Please design the hand lever for a 250 A rotary switch: a quarter turn, 5.4 N m, at most 150 N from the hand. It must survive 200 N at its end.

Datum: shaft axis and the lever's underside, 0.5 mm above the switch face.
- Shaft: 11.8 mm round with two flats 8.9 apart, reaching 20 up. A 4 × 30 mm spring pin crosses it at 12 up.
- Padlocking pin, 30 from the shaft: 5.9 mm stem, 19.8 mm head from 19.8 to 22.8 up, then a 30° cone to 28.2. A spring holds it up; it sinks 6 at most.
- A 20.6 mm bush, 3.5 high, is pressed in below that pin.
- A 6 to 8 mm shackle crosses the lever over the pin, centred 26.5 up.

A door pane lies 50 up. Indoors, near 400 V, so flame-retardant. 1,000 a year.

To stay under 150 N the hand must push at least 36 mm out. I let the grip run past 56 mm, where 5.4 N m takes 96 N.

Glass-filled flame-retardant nylon is stiff, insulates and moulds in one shot. The grip is 36 mm high and hollow with 3 mm walls, and a 1.8 mm rib runs along it. The wall thins to about 1.3 mm at the tip of the short end, and the crown to about 2 mm over the padlocking pin. Its sides lean in for release. A 48 mm hub skirts the shaft.

The shaft's socket is drafted and closes on the flats at the shaft's end, so the lever has little play. The spring pin holds it on. The 200 N at the lever's end is to be tested.

Round the padlocking pin stands a 25 mm boss with a 20.5 mm bore, which grips the bush. A conical seat in the bore stops the pin's head. The shackle hole is 8.5 mm. It and the cross-pin hole are drilled in a jig, which spares the mould side cores.

The model, in build123d:

```python
"""Handle 250."""

import math
from collections import namedtuple
from functools import cache
from build123d import *

SIDES = (-1, 1)
DRAFT, FINE_DRAFT, CHAMFER, FINE_BLEND = 1, 0.75, 0.5, 0.5
PLAY, SLIP = 0.2, 0.1  # clearances in moulded or cut holes, and in reamed, broached or keyed ones
Spring = namedtuple("Spring", "outside wire coils free fitted")
Frame = namedtuple("Frame", "amps face_w face_h shaft_x outline pole_x pitch half_w half_h room_y bar_w bolt bolt_y lap blade_t knife_deep arc_w spring")
F250 = Frame(amps=250, face_w=130, face_h=81, shaft_x=-16, outline=((-27, 5), (-15, 13), (2, 17.5), (20, 16), (40, 12), (56, 8.5)),
             pole_x=-12.5, pitch=35, half_w=76.5, half_h=65, room_y=40.5, bar_w=20, bolt=8, bolt_y=54, lap=10,
             blade_t=4, knife_deep=17, arc_w=23, spring=Spring(10, 1.2, 2.5, 12, 8.5))
RIB_BLEND = 0.7
SHAFT_D = 12
SHAFT_FLATS = 9
SHAFT_IN_HANDLE = 20
HANDLE_H = 36
HUB_D = 48
HUB_T = 3
HANDLE_PIN_AT = 12
HANDLE_LEAN, HANDLE_FALL = 1, 3  # of its sides and its crown
HANDLE_WALL, HANDLE_BOSS, SPINE_T, SPINE_FOOT = 3, (20, 17), 1.8, 15
CROSS_PIN = 4
LOCK_AT = 30
LOCK_HEAD = 19.8
LOCK_RIM = 22.8
LOCK_RAMP = 30
SHACKLE_AT, SHACKLE_HOLE = 26.5, 8.5  # for a shackle of 6 to 8
LOCK_BORE, LOCK_CHAMBER, LOCK_BOSS_D, LOCK_BOSS_BLEND = 20.5, 18.5, 25, 1
LOCK_BUSH_H = 3.5
CUT, COMMON = Mode.SUBTRACT, Mode.INTERSECT
UP = (Align.CENTER, Align.CENTER, Align.MIN)


def outline(corners, z=0):
    """A face through corners (x, y) or (x, y, radius), at level z."""
    points = [c[:2] for c in corners]
    if sum(a[0] * b[1] - b[0] * a[1] for a, b in zip(points, points[1:] + points[:1])) < 0:
        points.reverse()
    with BuildSketch(Plane.XY.offset(z)) as sketch:
        Polygon(*points, align=None)
        for x, y, radius in (c for c in corners if len(c) > 2 and c[2]):
            fillet(sketch.vertices().sort_by_distance((x, y, 0))[0], radius)
    return sketch.sketch


def rect(x0, x1, y0, y1, z=0, r=0):
    return outline([(x0, y0, r), (x1, y0, r), (x1, y1, r), (x0, y1, r)], z)


def centred(w, h, x=0, y=0, z=0, r=0):
    return rect(x - w / 2, x + w / 2, y - h / 2, y + h / 2, z, r)


def flatted(d, flats, z=0):
    """A round section with two flats."""
    with BuildSketch(Plane.XY.offset(z)) as sketch:
        Circle(d / 2)
        Rectangle(2 * d, flats, mode=COMMON)
    return sketch.sketch


def rounds(d, z0, z1, at=((0, 0),), mode=Mode.ADD, draft=0):
    """Round bosses or holes from z0 to z1; with draft they narrow towards z1."""
    with BuildSketch(Plane.XY.offset(z0)) as sketch:
        with Locations(*at):
            Circle(d / 2)
    if not draft:
        return extrude(sketch.sketch, z1 - z0, mode=mode)
    radii = (d / 2, d / 2 - abs(z1 - z0) * math.tan(math.radians(draft)))
    with Locations(*[(x, y, min(z0, z1)) for x, y in at]):
        return Cone(*(radii if z1 > z0 else radii[::-1]), abs(z1 - z0), align=UP, mode=mode)


def cross_hole(d, x, z):
    with Locations(Location((x, 0, z), (90, 0, 0))):
        Hole(d / 2)


def revolved(profile):
    """A turned body about z through (diameter, z)."""
    revolve(Plane.XZ * outline([(0, profile[0][1]), *[(d / 2, z) for d, z in profile], (0, profile[-1][1])]), Axis.Z)


def grip_section(stations, inset, z):
    """The outline of a grip with round ends, drawn in by inset."""
    half = [(x, w - inset) for x, w in stations]
    with BuildSketch(Plane.XY.offset(z)) as sketch:
        with BuildLine():
            for s in SIDES:
                flank = Spline(*[(x, s * w) for x, w in half[::-s]])
                TangentArc(flank @ 1, ((flank @ 1).X, -(flank @ 1).Y), tangent=flank % 1)
        make_face()
    return sketch.sketch


def grip(stations, height, lean, fall, blend, inset=0, boss=None):
    """A grip whose sides lean in and whose crown falls towards the tail; with inset, the hollow in it, which a boss in the tail may part."""
    crown = stations[-1][0] ** 2 / (2 * fall)
    with BuildPart() as part:
        loft([grip_section(stations, inset, -bool(inset)), grip_section(stations, inset + lean, height + 1)])
        if boss:
            rounds(LOCK_BOSS_D, height + 2, -2, boss, CUT, FINE_DRAFT)
            fillet(part.edges(Select.NEW).sort_by(SortBy.LENGTH)[-4:], LOCK_BOSS_BLEND)
        with BuildSketch(Plane.XZ):
            with Locations((0, height - crown)):
                Circle(crown - inset)
        extrude(amount=HUB_D, both=True, mode=COMMON)
        fillet(part.faces().filter_by(GeomType.CYLINDER).edges(), blend)
    return part.part


def blend_level(edges, level, radius=RIB_BLEND):
    fillet(edges.filter_by_position(Axis.Z, level - 0.01, level + 0.01), radius)


def socket(part, d, flats, engaged, depth):
    """A drafted socket that closes on the flats at the end of its shaft."""
    mouth = 2 * engaged * math.tan(math.radians(FINE_DRAFT)) - SLIP / 2
    extrude(flatted(d + mouth, flats + mouth), depth, taper=FINE_DRAFT, mode=CUT)
    blend_level(part.edges(Select.LAST), depth)


def blend_root(hollow, height):
    """Blends the boss just left standing in a grip's hollow into the crown."""
    fillet(hollow.edges(Select.NEW).filter_by_position(Axis.Z, 2 * height / 3, height), RIB_BLEND)


def rib_section(t, top, foot):
    """A drafted rib that hangs from top, with a rounded edge."""
    tip = t / 2 - (top - foot) * math.tan(math.radians(FINE_DRAFT))
    return outline([(-t / 2, top), (-tip, foot, FINE_BLEND), (tip, foot, FINE_BLEND), (t / 2, top)])


def spine(hollow, start, end, top, foot):
    """A rib along a grip, left standing in its hollow and blended into it."""
    extrude(Plane.YZ.offset(start) * rib_section(SPINE_T, top, foot), end - start, mode=CUT)
    fillet(hollow.edges(Select.NEW), FINE_BLEND)


def lock_cone(d):
    """A point of the locking pin's cone, which is also its seat in the handle."""
    return d, round(LOCK_RIM + (LOCK_HEAD - d) / 2 * math.tan(math.radians(LOCK_RAMP)), 2)


def handle(f, drilled):
    form, lock, ceiling = (f.outline, HANDLE_H, HANDLE_LEAN, HANDLE_FALL), [(LOCK_AT, 0)], HANDLE_H - HANDLE_WALL - CHAMFER
    outside, inside = grip(*form, blend=2.5), grip(*form, inset=HANDLE_WALL, blend=0.8, boss=lock)
    with BuildPart() as hollow:
        add(inside)
        extrude(centred(*HANDLE_BOSS, z=HANDLE_H, r=7), -HANDLE_H - 2, taper=DRAFT, mode=CUT)
        blend_root(hollow, HANDLE_H)
        spine(hollow, 0, f.face_w, HANDLE_H, SPINE_FOOT)
    with BuildPart() as bore:
        seat = [(LOCK_BORE + CHAMFER, 0), (LOCK_BORE, 2 * CHAMFER), (LOCK_BORE, LOCK_BUSH_H - CHAMFER)]
        revolved([*seat, lock_cone(LOCK_HEAD + PLAY), lock_cone(LOCK_CHAMBER), (LOCK_CHAMBER - 2 * PLAY, ceiling)])
    with BuildPart() as part:
        rounds(HUB_D, 0, HUB_T, draft=20)
        add(outside)
        add(hollow.part, mode=CUT)
        socket(part, SHAFT_D, SHAFT_FLATS, SHAFT_IN_HANDLE, HANDLE_H - HANDLE_WALL)
        add(bore.part.moved(Pos(LOCK_AT, 0)), mode=CUT)
        blend_level(part.edges(Select.LAST), ceiling)
        if drilled:
            cross_hole(CROSS_PIN, 0, HANDLE_PIN_AT)
            cross_hole(SHACKLE_HOLE, LOCK_AT, SHACKLE_AT)  # for a padlock
    return part.part


@cache
def make_handle_250(drilled=True):
    return handle(F250, drilled)


result = make_handle_250()
```
